Inside a robot's elbow, cables and a hose run along the roll axis through a reducer whose hollow input, 21 mm in bore, spins at up to 3,000 rpm. They need a guard that turns with the forearm's shaft. That shaft has an end wall 6.5 mm thick, which may be bored; behind the wall, the reducer with its pulley and screw heads extends 57.5 mm. The lines form a 7 mm bundle with a 4 mm hose beside it, and nylon bushes go into both ends. The guard can be held only at the wall, is fitted from the front, and 200 a year are required.

Space is the whole problem: inside 21 mm there must be a wall, running clearance, and room for 11 mm of lines. A tube of 19 mm outside and 17 mm inside leaves 1 mm all round.

With so little clearance, a tube held over only 6.5 mm must not lean. Half a degree over 57.5 mm is already 0.5 mm. It therefore has a collar, 22 mm across and 1.5 mm thick, that seats flat against the wall and sets it square. The collar also fixes its depth, and retaining compound in the bore holds it.

Drawn tube as supplied is not true enough for this gap. The piece is turned from 22 × 2.5 mm aluminium tube, whose outside gives the collar and whose bore is already right. Behind the collar it is 64 mm long, which takes it through the wall and level with the last screw heads. Tumbling smooths the ends.

The part in build123d (millimetres):

```python
"""Roll cable tube. Its collar bears on z = 0."""

from build123d import *

TUBES = {"J1": (30, 2, 88), "J4": (19, 1, 64), "J6": (17, 1, 110)}  # cable tubes: diameter, wall, length
ROLL_TUBE_COLLAR = (22, 1.5)  # the roll tube is turned; its collar seats in the roll shaft and holds it square inside the wave generator
UP, DOWN = (Align.CENTER, Align.CENTER, Align.MIN), (Align.CENTER, Align.CENTER, Align.MAX)

(d, wall, length), (collar, t) = TUBES["J4"], ROLL_TUBE_COLLAR
with BuildPart() as tube:
    Cylinder(d / 2, length, align=UP)
    Cylinder(collar / 2, t, align=DOWN)
    Hole(d / 2 - wall)

result = tube.part
```
